Hold a robot's battery down on its tray: the pack is 190 mm long, 65 mm high and weighs 1.6 kg, and two of these parts cross it lengthwise, 44 mm apart. Each lands on the tray floor, level with the pack's underside, where 4 mm threaded studs stand 108 mm either side of the centre; the tray ends at 118 mm. Self-adhesive foam pads, 40 x 20 mm and 5 mm thick, go between part and pack. A jolt of 5 g lifts the pack with 80 N, shared by the two. That makes 400 a year.

Each strap holds 40 N, so a folded strip is enough: 1.9 mm 5052, 20 mm wide to match the pads, laser-cut and bent four times into a hat.

Inside it is 192 mm long, 1 mm clear of each end of the pack, so it also stops the pack sliding lengthwise. The inside height is 68.4 mm. That squeezes the 5 mm pads to 3.4 mm and keeps the pack pressed down without the strap touching it.

The pads belong near the corners, centred 26 mm from the legs. Each then bends the top with 20 N x 26 mm = 520 N mm, or 43 MPa in a section of 12 mm³. One pad at mid-span would bend it far more.

Four bends add up their errors over the length, so the foot holes are 5.5 mm on 4 mm studs and a washer covers the gap. The feet end flush with the tray. Tumbling takes off the edges before anodising.

The model, in CadQuery:

```python
"""Battery strap."""

import cadquery as cq

CLEAR = {3: 3.4, 4: 4.5, 5: 5.5}


def both(points):
    """The points and their mirror images across the centre plane, the +x side first."""
    return [(side * x, y) for side in (1, -1) for x, y in points]


THIN = 1.9
BEND_R = 2
BATTERY = (190, 78, 65)
PAD_SQUEEZED = 3.4
TRAY_L = 236
TRAY_PLAY = 1
TRAY_SCREW_X = 108
STRAP_W = 20
TRAY_SCREWS = both([(TRAY_SCREW_X, 0)])

STRAP_HALF, STRAP_H = BATTERY[0] / 2 + TRAY_PLAY, BATTERY[2] + PAD_SQUEEZED
STRAP_LINE = [(-TRAY_L / 2, 0), (-STRAP_HALF, 0), (-STRAP_HALF, STRAP_H), (STRAP_HALF, STRAP_H), (STRAP_HALF, 0), (TRAY_L / 2, 0)]
OUTER_HALF, OUTER_H = STRAP_HALF + THIN, STRAP_H + THIN
OUTER_LINE = [(TRAY_L / 2, THIN), (OUTER_HALF, THIN), (OUTER_HALF, OUTER_H), (-OUTER_HALF, OUTER_H), (-OUTER_HALF, THIN), (-TRAY_L / 2, THIN)]

strap = cq.Workplane("XZ").polyline(STRAP_LINE + OUTER_LINE).close().extrude(STRAP_W / 2, both=True)

# inside and outside of the bends
for corners, r in [
    (both([(OUTER_HALF, THIN), (STRAP_HALF, STRAP_H)]), BEND_R),
    (both([(STRAP_HALF, 0), (OUTER_HALF, OUTER_H)]), BEND_R + THIN),
]:
    for x, z in corners:
        strap = strap.edges(cq.selectors.NearestToPointSelector((x, 0, z))).fillet(r)

screw_holes = cq.Workplane("XY").pushPoints(TRAY_SCREWS).circle(CLEAR[5] / 2).extrude(THIN)

result = strap.cut(screw_holes)
```
